Above a robot vacuum's fan lies a shallow ABS duct, open at the top, that leads air from the dust filter to the fan. This part closes it for good, airtight.

Positions from the robot's centre, x forward; heights from the floor, in mm.

- Duct rim: flat, at height 72. The top of the duct's floor is at 55.8.
- Outline: 96 wide at the mouth, x −43.9, and straight for 5. It then narrows evenly to 54 at x −70 and runs on to x −117, with rear corners of radius 22.
- Inner wall faces: 1.8 inside that outline, but 1.3 on the two slopes. The outer faces lean in by 0.2 up to the rim, which is thus 1.6 wide, and 1.1 on the slopes. The mouth is open to the front.
- A foam frame with bands 3 wide is bonded across the mouth. It covers heights 53.8 to 73.8 and needs an edge to stick to along its top.
- Ribs of the shell above come down to 75.6.
- Suction inside: up to 11 kPa.
- 300,000 a year.

A flat plate in ABS, the duct's own material, can be welded to the rim all round, which gives the airtight joint without screws or a gasket. An ultrasonic weld between two flat faces can't be relied on to be airtight, so the plate has a pointed ridge under it, 0.3 mm high and 0.6 mm wide, which melts into the joint. It follows the middle of the rim from one side of the mouth round to the other.

The plate is 1.8 mm thick and follows the duct's outline. Its top is at 73.8 mm, level with the foam frame, whose top band sticks to the plate's front edge. It stays 1.8 mm below the ribs above.

A rib 1.7 mm wide and 1.5 mm deep runs inside the side and rear walls with 0.1 mm of play. On the slopes it is 1.2 mm wide. It locates the lid for welding. It stops short of the mouth.

At 11 kPa a strip across the 50 mm wide rear part sees 0.011 × 50²/8 = 3.4 N mm per mm, or 6.4 MPa. The front edge is free over 92 mm and is the weak place. Without a prop, the same sum gives 22 MPa there, and a strip of that length would sag 5 × 0.011 × 92⁴/(384 × 2200 × 0.486) = 9.6 mm. The narrowing walls would carry part of that, but the foam's top band is only 3 mm high, so the plate alone would be too weak to keep the mouth sealed.

A fin under the plate's middle therefore props it on the duct's floor, which the same suction presses up. The fin lies along the air's path, from x −45.5 to −70, and so props the plate wherever it is wider than the rear part. It is 1.2 mm thick, 0.9 mm at its foot, and 16 mm deep. That leaves 0.2 mm above the floor, so that the fin can't hold the plate off the rim during welding. With the span halved to 46 mm, the strip sees 5.4 MPa and sags 0.6 mm, or about 0.7 mm with the gap under the fin, which lowers the middle of each half by 0.1 mm. Its sag under full suction has to be tested.

CAD program (build123d, mm):

```python
"""Duct lid."""

import math
from build123d import *

DRAFT = 0.6
WELL = (-41.5, 31, -69.5, 69.5)
FILTER_Y = 48
FAN = (-90, 0)
DUCT_TOP = 72


def flat(edges):
    face = Face(Wire(edges))
    return face if face.normal_at().Z > 0 else -face


def outline(*corners):
    """A closed sketch through corners (x, y) or (x, y, radius)."""
    points, runs = [Vector(*c[:2]) for c in corners], []
    for k, corner in enumerate(corners):
        p, r = points[k], corner[2] if len(corner) > 2 else 0
        a, b = (points[k - 1] - p).normalized(), (points[(k + 1) % len(points)] - p).normalized()
        half = math.acos(max(-1, min(1, a.dot(b)))) / 2
        runs.append((p + a * (r / math.tan(half)), p + (a + b).normalized() * (r / math.sin(half) - r), p + b * (r / math.tan(half))) if r > 0 else (p,))
    edges = []
    for run, after in zip(runs, runs[1:] + runs[:1]):
        edges += [Edge.make_three_point_arc(*run)] if len(run) == 3 else []
        edges += [Edge.make_line(run[-1], after[0])] if (run[-1] - after[0]).length > 1e-6 else []
    return flat(edges)


def rect(x0, x1, y0, y1, r=0, grow=0):
    (x0, x1), (y0, y1) = sorted((x0, x1)), sorted((y0, y1))
    return outline(*[(x, y, r + grow if r else 0) for x, y in ((x0 - grow, y0 - grow), (x1 + grow, y0 - grow), (x1 + grow, y1 + grow), (x0 - grow, y1 + grow))])


def prisms(sketches, z0, z1, draft=DRAFT, on=Plane.XY):
    """Sketches drawn at z0 and extruded to z1, narrowing by the draft."""
    solids = []
    for face in [f for s in (sketches if isinstance(sketches, list) else [sketches]) for f in s.faces()]:
        solid = Solid.extrude(Pos(0, 0, z0) * face, (0, 0, z1 - z0))
        if draft:
            sides = [f for f in solid.faces() if abs(f.normal_at().Z) < 0.5]
            solid = solid.draft(sides, Plane((0, 0, z0), z_dir=(0, 0, z1 - z0)), draft)
        solids.append(on.location * solid)
    return solids


def pad(sketches, z0, z1, draft=DRAFT, on=Plane.XY):
    add(prisms(sketches, z0, z1, draft, on))


def duct_plan(inset=0, shift=0):
    """The duct's outline, moved in by `inset`; `shift` moves its two slopes forward."""
    x, bend, neck = WELL[0] - 2.4, WELL[0] - 7.4 + shift, FAN[0] + 20 + shift
    return outline((x + 3 * inset, -FILTER_Y + inset), (bend, -FILTER_Y + inset), (neck, -27 + inset), (FAN[0] - 27 + inset, -27 + inset, 22 - inset), (FAN[0] - 27 + inset, 27 - inset, 22 - inset), (neck, 27 - inset), (bend, FILTER_Y - inset), (x + 3 * inset, FILTER_Y - inset))


with BuildPart() as lid:
    pad(duct_plan(), DUCT_TOP, DUCT_TOP + 1.8, 2)
    pad((duct_plan(1.9) - duct_plan(3.6)) & rect(-200, WELL[0] - 4, -60, 60), DUCT_TOP, DUCT_TOP - 1.5, 0)
    pad((duct_plan(0.7, -0.12) - duct_plan(1.3, 0.12)) & rect(-200, WELL[0] - 2.7, -60, 60), DUCT_TOP, DUCT_TOP - 0.3, 40)  # ridge that melts into the weld; the shifts keep its width on the slopes
    pad(rect(FAN[0] + 20, WELL[0] - 4, -0.6, 0.6), DUCT_TOP, DUCT_TOP - 16)  # fin that props the plate on the duct's floor

result = lid.part
```
